Each end of a gripper's body is shut by a plate, which also stops the guide carriage that carries a finger. Heights being measured down from the body's top, the body's end offers two M3 threads, 20 mm either side of the middle at 5, and a cover 60 wide and 66 deep with 3.5 mm outer corners at the bottom; a sliding bar 36 wide passes out from 23 to 53, and the carriage, 27 wide from 13 to 23, must stop level with the body's end under 200 N. Outside, the finger's holder closes to 28.7 from the body's end, and 25 mm must stay free so that nobody's finger is pinched; 120 a year are needed.

The pinch gap sets the thickness. A 3 mm plate leaves 25.7 mm, while 4 mm would leave 24.7. The plate is aluminium 5052-H32, cut by laser, drilled, tumbled and coated.

It is 60 x 66, with the cover's 3.5 corners at the bottom. The window is 38 x 32, which clears the bar by 1 mm all round. Its upper edge lies at 22, so the carriage still meets 9 mm of plate.

The 200 N act about 12.5 mm below the screws. With the countersinks taken off, 47 mm of width are left there: 200 x 12.5/(47 x 3²/6) is about 36 MPa, well below yield. The M3 heads are countersunk, so they lie flush and keep the gap.

CAD program (CadQuery, mm):

```python
"""End plate. Shuts the body round a jaw, and stops its carriage at the rail's end."""

import cadquery as cq

WIDE, HALF, PLATE, DEEP, END = 60, 100, 10, 66, 3
JAW = (36, 30)
CLEARANCE = {2: 2.4, 3: 3.4, 4: 4.5, 5: 5.5, 6: 6.6, 8: 9, 10: 11}
SUNK_HEAD = 2.24


def countersink(body, spots, screw):
    """For ISO 10642 heads."""
    return body.pushPoints(spots).cskHole(CLEARANCE[screw], SUNK_HEAD * screw, 90)


ALONG_Y = cq.Plane(origin=(0, HALF, 0), xDir=(-1, 0, 0), normal=(0, 1, 0))
CARRIAGE_Z = -PLATE - 13

window = (
    cq.Workplane(ALONG_Y)
    .center(0, CARRIAGE_Z - JAW[1] / 2)
    .rect(JAW[0] + 2, JAW[1] + 2)
    .extrude(END)
    .edges("|Y")
    .fillet(1)
)

end = (
    cq.Workplane(ALONG_Y)
    .center(0, -DEEP / 2)
    .rect(WIDE, DEEP)
    .extrude(END)
    .edges("|Y and <Z")
    .fillet(3.5)
    .edges("|Y and >Z")
    .fillet(1)
    .cut(window)
)
end = countersink(
    end.faces(">Y").workplane(origin=(0, HALF + END, 0)),
    [(x, -PLATE / 2) for x in (-20, 20)],
    3,
)

result = end
```
